- Job: the weather cover over the electronics of a crop-spraying drone.
- Datum: the level plane of the arms, z = 0, at the body's centre; nose toward -y.
- It meets a lower shell at z = 0. The shared outline runs through (±55, -125), (±120, -60), (±120, 60) and (±68, 112), with corners of 8 mm radius.
- The lower shell's lip stands 1.5 mm above z = 0 and is 0.9 mm thick; its outer face lies 1.05 mm inside the outline.
- Four 2.9 mm tapping screws come up through posts of the lower shell at (±108, ±16). The posts end at z = 14, and the screws reach z = 21.5.
- Four rubber collars on the diagonals, 126 mm from the centre and centred on z = 0, need a 32 mm round seat, of which this part has the upper half.
- Dampers inside reach z = 27 at (±46, ±20).
- A satellite receiver inside, 36 mm square and centred on (0, -69), reaches z = 25.5.
- Rain, sun, spray mist, 0 to 40 °C.
- 3,000 a year.

The cover must shed water for years in the sun, so I mould it in ASA. The wall is 2 mm and the sides have 2° of draft, so it leaves a plain two-part mould in a straight pull.

The top lies at z = 36, with a shallow valley at 32. Under the valley the inside is at 30, which clears the dampers by 3 mm. Toward the nose the top slopes down, and the inside is at about 26.5 over the front edge of the satellite receiver. That leaves about 1 mm, the tightest place under the cover, so the nose can't be drawn any lower.

At the rim I cut away the inner part of the wall to 1.8 mm height. The remaining 0.9 mm skirt hangs outside the lower shell's lip with 0.15 mm of play, so water running down the side passes the joint.

Four posts, a little over 6 mm across, come down to z = 14. The screws reach 7.5 mm into 2.4 mm pilot holes. The posts' roots are rounded by only 0.5 mm, because a thicker root would leave sink marks on top.

The collar seats are half rounds of 16 mm radius. Their flanks and ends lean 4°, so that the mould's halves close on them without rubbing.

CAD program (FreeCAD, mm):

```python
"""Upper shell."""

from math import copysign, cos, radians, sin, tan
import FreeCAD as App
import Part
from FreeCAD import Vector

TAPPING_PILOT = 2.3
SHUT_OFF = 4  # lean of a window's edges, where the halves of a mould close on each other
WALL, DRAFT, BODY_EDGE = 2, 2, 8
INSIDE_R = WALL / 2  # in the shells' corners; their other side is rounded with one wall more
BODY_PLAN = [(55, -125), (120, -60), (120, 60), (68, 112)]
COLLAR_R, COLLAR_HOLE = 126, 32
TOP, VALLEY = 36, 32
SHELL_SCREW, POST_Z = (108, 16), 14


def turned(angle, x, y):
    """The point (x, y), turned about the origin."""
    return (x * cos(radians(angle)) - y * sin(radians(angle)), x * sin(radians(angle)) + y * cos(radians(angle)))


def four(x, y):
    return [(x, y), (-x, y), (-x, -y), (x, -y)]


def both_sides(half):
    return half + [(-x, y) for x, y in reversed(half)]


DIAGONALS = (45, 135, 225, 315)
XZ = App.Placement(Vector(), App.Rotation(Vector(1, 0, 0), 90))
YZ = App.Placement(Vector(), App.Rotation(Vector(1, 1, 1), 120))


def corners(points, inset, z=0):
    """The corners of a convex polygon, counterclockwise and set in."""
    clockwise = sum(a[0] * b[1] - b[0] * a[1] for a, b in zip(points, points[1:] + points[:1])) < 0
    points = [Vector(x, y, z) for x, y in (points[::-1] if clockwise else points)]
    moved = []
    for a, p, b in zip(points[-1:] + points[:-1], points, points[1:] + points[:1]):
        u, v = (p - a).normalize(), (b - p).normalize()
        moved.append(p + Vector(-u.y - v.y, u.x + v.x, 0) * (inset / (1 + u.dot(v))))
    return moved


def outline(points, radius=0, inset=0):
    """A polygon, set in and rounded if asked."""
    centres = corners(points, inset + radius)
    if not radius:
        return Part.makePolygon(centres + centres[:1])
    edges = []
    for a, p, b in zip(centres[-1:] + centres[:-1], centres, centres[1:] + centres[:1]):
        u, v = (p - a).normalize(), (b - p).normalize()
        start, end = Vector(u.y, -u.x, 0) * radius, Vector(v.y, -v.x, 0) * radius
        middle = (start + end).normalize() * radius
        edges.append(Part.LineSegment(a + start, p + start).toShape())
        edges.append(Part.Arc(p + start, p + middle, p + end).toShape())
    return Part.Wire(edges)


def prism(plane, wire, half):
    """A profile, placed on a plane and extruded to both sides of it."""
    solid = Part.Face(wire).extrude(Vector(0, 0, 2 * half))
    solid.translate(Vector(0, 0, -half))
    return solid.transformed(plane.toMatrix())


def pins(z, d, length, draft, points):
    """Drafted bosses or cores that stand on a level and narrow away from it."""
    tip = d / 2 - abs(length) * tan(radians(draft))
    return Part.makeCompound([
        Part.makeCone(d / 2, tip, abs(length), Vector(x, y, z), Vector(0, 0, copysign(1, length)))
        for x, y in points
    ])


def wedge(plane, half, at, wide, narrow):
    """The room between two shut-off flanks, which close in from z = wide to z = narrow and lie `half` off the middle at z = at."""
    lean = copysign(tan(radians(SHUT_OFF)), wide - narrow)
    return prism(plane, outline(both_sides([(half + (z - at) * lean, z) for z in (wide, narrow)])), 50)


def valley(inset):
    """The hollow between the canopy's shoulders."""
    return prism(XZ, outline(both_sides([(52, VALLEY), (72, VALLEY + 14), (72, VALLEY + 24)]), WALL + inset, -inset), 150)


def new_edges(combined, *objects):
    """The edges along which the objects' faces meet."""
    old = Part.makeCompound([e for o in objects for e in o.Edges])
    found = []
    for e in combined.Edges:
        middle = e.valueAt((e.FirstParameter + e.LastParameter) / 2)
        if old.distToShape(Part.Vertex(middle))[0] > 0.001:
            found.append(e)
    return found


def drafted_plan(low, high):
    """The body's plan between two levels, set in by BODY_EDGE at z = 0."""
    bottom, top = [corners(both_sides(BODY_PLAN), BODY_EDGE + z * tan(radians(DRAFT)), z) for z in (low, high)]
    loops = [bottom[::-1], top]
    for i in range(len(bottom)):
        loops.append([bottom[i - 1], bottom[i], top[i], top[i - 1]])
    return Part.makeSolid(Part.makeShell([Part.Face(Part.makePolygon(p + p[:1])) for p in loops]))


def body_skin(inset):
    """The upper half of the body as one solid, or the room inside it."""
    lead = 20
    flank = [(-150, -22), (-108, 25), (-40, TOP), (92, TOP), (140, -2), (140, -22)]
    front = [(150, -22), (150, 16), (82, TOP)]
    core = drafted_plan(-lead, 80 - lead)
    core = core.common(prism(YZ, outline(flank, inset=BODY_EDGE), 150))
    core = core.common(prism(XZ, outline(both_sides(front), inset=BODY_EDGE), 150))
    core = core.removeSplitter().Solids[0]
    body = core.makeOffsetShape(BODY_EDGE - inset, 0.0001, True)
    body = body.common(Part.makeBox(400, 400, 100, Vector(-200, -200, 0)))
    hollow = valley(inset)
    cut = body.cut(hollow)
    return cut.makeFillet(INSIDE_R + WALL - inset, new_edges(cut, body, hollow))


def rim_band(inset, height):
    """The inner half of the rim: the upper shell's rebate."""
    plan = both_sides(BODY_PLAN)
    top_inset = inset + height * tan(radians(4))
    bottom = outline(plan, BODY_EDGE - inset, inset)
    top = outline(plan, BODY_EDGE - top_inset, top_inset).translated(Vector(0, 0, height))
    return Part.makeLoft([bottom, top], True, True)


def collar_notches():
    """The collars' seats in the upper rim. Flanks and ends lean, so that the mould's halves close on them without rubbing."""
    r, lip, lean = COLLAR_HOLE / 2, 2, tan(radians(SHUT_OFF))
    x, z = turned(SHUT_OFF, r, 0)
    flanks = Part.makePolygon([Vector(a, b, 0) for a, b in both_sides([(x, z), (x + (z + lip) * lean, -lip)])])
    arc = Part.Arc(Vector(-x, z, 0), Vector(0, r, 0), Vector(x, z, 0)).toShape()
    notch = prism(YZ, Part.Wire(flanks.Edges + [arc]), 8)
    notch = notch.common(wedge(XZ, 6, 0, -lip, r + 1))
    seats = []
    for angle in DIAGONALS:
        place = App.Placement(Vector(*turned(angle, COLLAR_R, 0), 0), App.Rotation(Vector(0, 0, 1), angle))
        seats.append(notch.transformed(place.toMatrix()))
    return seats


posts = pins(TOP, 6.6, POST_Z - TOP, 0.6, four(*SHELL_SCREW))
posts = posts.common(body_skin(WALL / 2))

shell = body_skin(0).cut(body_skin(WALL))
shell = shell.cut(rim_band(0.9, 1.8))
part = shell.fuse(posts).removeSplitter()
part = part.makeFillet(INSIDE_R / 2, new_edges(part, shell, posts))  # more would sink the canopy over the posts
part = part.cut(pins(POST_Z, TAPPING_PILOT + 0.1, 12, 0.5, four(*SHELL_SCREW)))
for seat in collar_notches():
    part = part.cut(seat)

result = part
Part.show(result)
```
